Each of these M4 terminals joins a motor lead to the supply at 4.1 A and is moulded into a phenolic board, with 3.9 mm of its length below the board's face. Above its seat for the lead's lug it takes, in order, a 0.8 mm lug, a 0.5 mm spring washer, a 2 mm nut, a 0.76 mm link, a 0.8 mm washer, another 0.5 mm spring washer and a 3.2 mm nut, plus a 0.8 mm supply lug. It must neither turn nor pull out when the nuts are tightened; with six to a motor, 18,000 are needed a year.

Brass C260 conducts well and forms cold. Heading the shape from wire and rolling the thread wastes no metal, which pays at 18,000 a year.

A foot 7 mm across and 1 mm thick anchors the stud in the board. Above it a knurled body of 6.5 mm stops it turning. The body ends 4.4 mm up, 0.5 mm clear of the board's face, and forms the seat for the lug. Clamping force then passes from metal to metal.

The full stack is 9.4 mm high, so a length of 15.5 mm leaves 1.7 mm of thread standing out, more than two pitches. The shank is 3.55 mm, the size from which rolling raises an M4 thread. The thread starts 0.7 mm above the seat, within the lug, so the first nut finds full thread. At 4.1 A the thread's core carries only about 0.5 A/mm².

CAD program (build123d, mm):

```python
"""Terminal stud. Moulded in: the foot holds it down, the knurled body keeps it from turning and carries the lug."""

from build123d import *

M4 = 4
STUD_L = 15.5
STUD_BODY_D = 6.5
STUD_BODY_L = 4.4
STUD_FOOT_D = 7
STUD_FOOT_L = 1
STUD_NECK_D, STUD_THREAD_L = 3.55, 10.4  # rolled M4; two pitches stand out with a supply lug on
ON_BASE = (Align.CENTER, Align.CENTER, Align.MIN)
HANGING = (Align.CENTER, Align.CENTER, Align.MAX)

with BuildPart() as stud:
    Cylinder(STUD_FOOT_D / 2, STUD_FOOT_L, align=ON_BASE)
    Cylinder(STUD_BODY_D / 2, STUD_BODY_L, align=ON_BASE)  # the knurl is drawn plain
    Cylinder(STUD_NECK_D / 2, STUD_L, align=ON_BASE)
    with Locations((0, 0, STUD_L)):
        Cylinder(M4 / 2, STUD_THREAD_L, align=HANGING)

result = stud.part
```
